- Stops a watch's balance, and with it the seconds hand, as long as the crown is pulled.
- Datum: the movement's centre, x outward along the stem; heights from the dial's back face.
- It is moved by the sliding pinion: a groove 0.55 mm wide at x = 7.60, its floor 1.4 mm and its flanks 2.2 mm across, about an axis at height 2.1. Pulling the crown moves it 0.65 mm towards −x.
- Guides: two shoulder screws at (4.5, 2.1) and (6.7, 2.1), with 0.76 mm shoulders that leave 0.2 mm of height above a floor at 2.35.
- Balance: axis at (−5.30, 4.42), radius 4.5, rim heights 2.25 to 2.65. It must run free while the crown is in, and may be pressed only gently.
- 10,000 needed yearly.

One flat strip can be slide, finger and spring at once. I blank it from hardened spring steel, 0.15 mm thick, which slides under the screw heads with 0.05 mm to spare.

Two slots, 0.8 mm wide, let it travel 0.74 mm on the shoulders, slightly more than the pinion's 0.65. A finger 0.51 mm wide reaches to y = 0.72 into the groove, just short of its floor.

The other end is a leaf only 0.19 mm wide. It runs 3.2 mm along the stem's direction, then bends towards the balance and ends beside the rim, 0.4 mm away. With the finger's 0.04 mm of play, the leaf meets the rim and has still 0.21 to 0.25 mm to go, which it takes up by bending. A stiff arm would push the balance's pivots with all the force of the crown; this leaf presses with about 0.14 N. That at the rim is plenty to hold so light a wheel.

CAD program (FreeCAD, mm):

```python
"""Stop lever. Rides in the sliding pinion's groove; with the crown pulled, its leaf bears on the balance's rim and stops the seconds.

x and y count from the movement's centre; z = 0 is the lever's underside, 2.35 mm above the dial's back face."""

from math import cos, radians, sin
import FreeCAD as App
import Part
from FreeCAD import Vector


def polar(r, angle, about=(0, 0)):
    return about[0] + r * cos(radians(angle)), about[1] + r * sin(radians(angle))


SHOULDER_D = 0.8
THIN = 0.15
FOURTH_M = 0.1
FOURTH_N = 77
ESCAPE_LEAVES = 7
ESCAPE = polar(FOURTH_M * (FOURTH_N + ESCAPE_LEAVES) / 2, 70)
LINE, ESCAPE_SPAN, FORK_SPAN = 176, 2.95, 3.8  # straight-line lever
FORK = polar(ESCAPE_SPAN, LINE, ESCAPE)
BALANCE = polar(FORK_SPAN, LINE, FORK)
YOKE = (7.6, 6.0)
GUIDE_SCREWS = [(4.5, 2.1), (6.7, 2.1)]
BALANCE_R = 4.5
CLUTCH_TRAVEL = 0.65


def links(width, *places):
    """Round-ended bars from place to place."""
    bars = []
    points = [Vector(px, py, 0) for px, py in places]
    for p, q in zip(points, points[1:]):
        along = (q - p).normalize() * (width / 2)
        side = Vector(-along.y, along.x, 0)
        outline = Part.Wire([
            Part.LineSegment(p - side, q - side).toShape(),
            Part.Arc(q - side, q + along, q + side).toShape(),
            Part.LineSegment(q + side, p + side).toShape(),
            Part.Arc(p + side, p - along, p - side).toShape(),
        ])
        bars.append(Part.Face(outline).extrude(Vector(0, 0, THIN)))
    return bars


YOKE_W = 0.55
STOP_GAP, STOP_LEAF, STOP_TRAVEL = 0.4, 0.19, CLUTCH_TRAVEL + 0.05

(x0, y), (x1, _), finger = *GUIDE_SCREWS, YOKE_W / 2 - 0.02
corners = [
    Vector(px, py, 0)
    for px, py in [
        (x0 - 0.8, y - 0.8), (YOKE[0] - finger, y - 0.8), (YOKE[0] - finger, 0.72), (YOKE[0] + finger, 0.72), (YOKE[0] + finger, y - 0.8),
        (x1 + 1.45, y - 0.8), (x1 + 1.45, y + 0.8), (x0 - 0.8, y + 0.8),
    ]
]
lever = Part.Face(Part.makePolygon(corners + corners[:1])).extrude(Vector(0, 0, THIN))
for radius, rounded in [(0.2, (0, 5)), (0.5, (6, 7)), (0.1, (2, 3))]:
    middles = [corners[i] + Vector(0, 0, THIN / 2) for i in rounded]
    edges = [e for e in lever.Edges if any(e.CenterOfMass.distanceToPoint(m) < 1e-5 for m in middles)]
    lever = lever.makeFillet(radius, edges)

lever = lever.fuse(
    links(STOP_LEAF, (x0, y - 0.4), (0.5, y - 0.4), polar(BALANCE_R + STOP_GAP + STOP_LEAF / 2, 0, BALANCE))
)
for x in (x0, x1):
    lever = lever.cut(links(SHOULDER_D, (x, y), (x + STOP_TRAVEL, y)))

result = lever.removeSplitter()
Part.show(result)
```
